- The only part of a walking robot that touches the floor. It must grip smooth tables without clattering.
- Datum: centre of its flat back; the floor is below.
- It seats on a flat metal sole, 15 × 18 mm and 2.28 mm thick, with a 2.4 mm hole at the centre. An M2 × 5 screw comes down through that hole.
- The lower leg leans from 3° inward to 14° outward as it stands and walks, and the foot must roll without a change in leg length.
- Loads: 12 N down and up to 16 N sideways.
- It wears, so users replace it with a screwdriver.
- 3,000 a year, for dry rooms.

Grip and quiet call for rubber, and natural rubber also wears well on dry floors. Rubber won't hold an M2 thread, so the foot is moulded and bonded round a brass insert, 3 mm across and 3 mm long. The screw reaches 5 - 2.28 = 2.7 mm into it, and 0.5 mm of room below keeps its tip off the rubber.

The tread is part of a sphere of 7.2 mm radius. It meets the floor the same way at any lean up to about 40°, where the sole's edge would touch, so the 14° asked for doesn't change the leg's working length.

The foot is 14 mm across, which the sole backs fully, and 5.5 mm tall. That leaves 2 mm of solid rubber under the screw's room. It is kept short so that side loads have little lever on the bond.

The flat back is also the parting face, so the mould is two simple halves and no flash falls on the tread.

CAD program (FreeCAD, mm):

```python
"""Foot. A dome, moulded and bonded round a brass insert. A screw from inside the sole draws it up."""

import FreeCAD as App
import Part
from FreeCAD import Vector

FOOT_D, FOOT_H = 14, 5.5
INSERT_D, INSERT_L, TIP_ROOM = 3, 3, 0.5  # the M2 insert in the foot, and the room under its screw
FOOT_R = (FOOT_D**2 / 4 + FOOT_H**2) / (2 * FOOT_H)

DOWN = Vector(0, 0, -1)

ball = Part.makeSphere(FOOT_R, Vector(0, 0, FOOT_R - FOOT_H))
foot = ball.common(Part.makeCylinder(FOOT_D, 2 * FOOT_H, Vector(0, 0, 0), DOWN))
foot = foot.cut(Part.makeCylinder(INSERT_D / 2, INSERT_L, Vector(0, 0, 0), DOWN))
foot = foot.cut(Part.makeCylinder(1, INSERT_L + TIP_ROOM, Vector(0, 0, 0), DOWN))

result = foot
Part.show(result)
```
